- Fixed gear in the tilt drive of a surveillance camera. It stays still while a motor in the camera's housing walks round it.
- It sits on the end of an aluminium trunnion: a hexagon, 16 mm across flats, which ends 11.5 mm from the face of the bearing named below.
- Along the trunnion, its teeth must lie 5 mm clear of a ball bearing. The bearing's inner ring is 23.8 mm in outside diameter and its outer ring must not be touched.
- Mating pinion: module 0.8, 18 teeth, 6 mm wide, brass. The tilt must turn at half the pinion's speed.
- Torque on the tilt axis: 1 N m running, 1.8 N m peak, and 2.4 N m when someone pushes the camera, before the motor's slip clutch gives way. Travel: 60° in all, at 40°/s.
- Closed housing, about 20 K above the outdoor air, with no regular greasing.
- 100 a year.

Half speed against 18 teeth means 36 teeth, with a pitch diameter of 28.8 mm. The peak of 1.8 N m puts 125 N on a tooth, and a push that makes the clutch slip puts 167 N on it. Over 6 mm of width at module 0.8 that is about 70 and 92 MPa at the root, comfortable for free-cutting brass.

The flanks have less in hand. At 1 N m they bear about 360 MPa, and brass wears faster on brass than on steel. So both gears get a lasting grease when the drive is put together, and their wear at 1 N m must be tested before the first batch is made.

Only a few teeth ever work, but I keep the full circle. It can be turned and hobbed like any gear, and it can be put on in any of six positions.

A 16.1 mm broached hexagon takes the torque on its flats, with no key or set screw. Its 0.1 mm of play would let the gear rock by 1.25° and slide along the trunnion, so a weak retaining compound fills it. The hexagon leaves about 4 mm of brass between its corners and the tooth roots.

The hub is 23 mm in diameter and 4.8 mm long. With the teeth 5 mm from the bearing, it ends 0.2 mm short of it, and the trunnion stands 0.5 mm out of the gear's other face; the gear is set by that, and the compound holds it there. The hub faces the bearing and keeps the teeth away from it, and being smaller than the inner ring it can't rub on the outer one.

The part in build123d (millimetres):

```python
"""Tilt gear. The teeth rise from z = 0; the hub points down to the bearing, whose face lies at z = -5."""

from math import acos, cos, degrees, pi, radians, sin, sqrt
from build123d import *

PTZ_M = 0.8
TILT_TEETH = 36
PTZ_GEAR_W = 6
TRUNNION_HEX = 16


def polar(radius, angle):
    return (radius * cos(radians(angle)), radius * sin(radians(angle)))


def outline(points, radius=0, inside=0):
    """A flat polygon with all its corners rounded, or only its inside ones."""
    if sum(a[0] * b[1] - b[0] * a[1] for a, b in zip(points, [*points[1:], points[0]])) < 0:
        points = points[::-1]
    hollow = [Vector(b) for a, b, c in zip([points[-1], *points], points, [*points[1:], points[0]]) if (Vector(b) - a).normalized().cross((Vector(c) - b).normalized()).Z < -0.05]
    with BuildSketch() as sketch:
        Polygon(*points, align=None)
        if radius:
            fillet(sketch.vertices(), radius)
        elif inside and hollow:
            fillet([v for v in sketch.vertices() if any((Vector(v) - p).length < 1e-6 for p in hollow)], inside)
    return sketch.sketch


def prism(sketch, plane, start, end):
    """A sketch on a plane, drawn out between two heights over it."""
    with BuildPart() as part:
        with BuildSketch(plane.offset(start)):
            add(sketch)
        extrude(amount=end - start)
    return part.part


def half_section(points):
    """A turned piece's outline (r, z); a third number chamfers that corner."""
    corners = []
    for a, b, c in zip([points[-1], *points], points, [*points[1:], points[0]]):
        here = Vector(b[:2])
        corners += [tuple(here + (Vector(other[:2]) - here).normalized() * b[2])[:2] for other in (a, c)] if len(b) > 2 else [b]
    return corners


def turned(points):
    with BuildPart() as part:
        with BuildSketch(Plane.XZ):
            add(outline(half_section(points)))
        revolve(axis=Axis.Z)
    return part.part


def teeth(module, count, backlash):
    """Involute teeth of 20 degrees, the first on +X."""
    pitch, base = module * count / 2, module * count / 2 * cos(radians(20))
    root, tip = pitch - 1.25 * module, pitch + module
    roll = lambda r: sqrt(max(r * r / base ** 2 - 1, 0)) - acos(min(base / r, 1))
    half = lambda r: degrees((pi * module / 2 - backlash) / (2 * pitch) + roll(pitch) - roll(r))
    radii = [max(base, root) + (tip - max(base, root)) * k / 4 for k in range(5)]
    edges = []
    for k in range(count):
        at = lambda r, side, turn=0: polar(r, 360 * (k + turn) / count + side * half(r))
        for side in (-1, 1):
            edges.append(Edge.make_spline([Vector(at(r, side)) for r in radii]))
            if root < base:
                edges.append(Edge.make_line(at(root, side), at(base, side)))
        edges += [Edge.make_three_point_arc(at(tip, -1), at(tip, 0), at(tip, 1)), Edge.make_three_point_arc(at(root, 1), at(root, 0, 0.5), at(root, -1, 1))]
    face = Face(Wire.combine(edges)[0])
    return face if face.normal_at().Z > 0 else -face


def gear(module, count, bore, width, hub_d=0, hub_l=0):
    with BuildPart() as wheel:
        add(prism(teeth(module, count, module / 12), Plane.XY, 0, width))
        if hub_l:
            add(turned([(0, -hub_l), (hub_d / 2, -hub_l, 0.3), (hub_d / 2, 0), (0, 0)]))
        add(turned([(0, -hub_l), (bore / 2 + 0.3, -hub_l), (bore / 2, 0.3 - hub_l), (bore / 2, width - 0.3), (bore / 2 + 0.3, width), (0, width)]), mode=Mode.SUBTRACT)
    return wheel.part


TILT_GEAR = (PTZ_M, TILT_TEETH, TRUNNION_HEX, PTZ_GEAR_W, 23, 4.8)

with BuildPart() as wheel:
    add(gear(*TILT_GEAR))
    with BuildSketch():
        RegularPolygon((TRUNNION_HEX + 0.1) / 2, 6, major_radius=False)
    extrude(amount=10, both=True, mode=Mode.SUBTRACT)

result = wheel.part
```
